We need the closure for the blind end of a flat stainless vacuum housing. It also carries the fixed stops for the sliding gate inside.

Measure from the port's axis. The housing is a tube of 88 x 28 mm outside, with 6 mm corners and a 3 mm wall, and it ends 41.5 mm from the axis. Two rollers on the gate, 7.5 mm in diameter, must stop with their centres 26 mm from the axis. They lie 11.3 to 18.3 mm to each side of the centreline. Once stopped, they roll 2 mm across the stop, from the housing's middle plane toward the seat.

Nothing may enter the 63.5 mm bore round the port's axis. The rollers push with up to 315 N together, and the atmosphere presses from outside. Inside is ultra-high vacuum, baked at 200 °C, so no gas may be trapped. Quantity: 400 a year.

The cap has to seal for good and hold two stops exactly, so I mill plate and posts in one piece from 304. It welds to the housing, and there is no joint behind a post to trap gas.

The plate takes the housing's outline, 28 x 88 mm with 6 mm corners, so the weld can be ground flush. It is 3 mm thick like the wall; the atmosphere on its 22 mm span gives only about 4 MPa.

The posts are 6 x 7 mm and stand 11.75 mm above the plate's inner face. That puts their tips 29.75 mm from the port's axis, where a roller's front lies when its centre is at 26. They reach 3 mm to each side of the middle plane, so the 2 mm of rolling stays on the post. At 158 N each, up to 2 mm off centre, they see about 11 MPa.

Their inner corners stand at √(29.75² + 11.3²) = 31.82 mm radius. The bore's is 31.75, so the posts' position must be gauged after welding.

The model, in build123d:

```python
"""End cap. Z runs from its outer face, 44.5 mm from the port's axis, toward that axis."""

from build123d import *

BODY_W, BODY_T, BODY_R, WALL = 88, 28, 6, 3
BODY_END = -44.5
CAP_T = 3
ROOM_W, ROOM_T, ROOM_R = BODY_W - 2 * WALL, BODY_T - 2 * WALL, BODY_R - WALL
END_PLAY = 0.2
CROSS_SHAFT_L = 45
IDLER_X = -26
TOGGLE_T = 4
NOSE_D, NOSE_W, POST_W = 7.5, 7, 6
TOGGLE_Z = CROSS_SHAFT_L / 2 - TOGGLE_T
LUG_END = TOGGLE_Z - END_PLAY
NOSE_Z, POST_H = LUG_END - NOSE_W, IDLER_X - NOSE_D / 2 - BODY_END
UP = (Align.CENTER, Align.CENTER, Align.MIN)


def room_outline(grown=0):
    """The inside of the body, seen along the travel."""
    with BuildSketch() as sketch:
        RectangleRounded(ROOM_T + 2 * grown, ROOM_W + 2 * grown, ROOM_R + grown)
    return sketch.sketch


with BuildPart() as cap:
    extrude(room_outline(WALL), CAP_T)
    with GridLocations(0, 2 * NOSE_Z + NOSE_W, 1, 2):  # posts stop the nose rollers
        Box(POST_W, NOSE_W, POST_H, align=UP)

result = cap.part
```
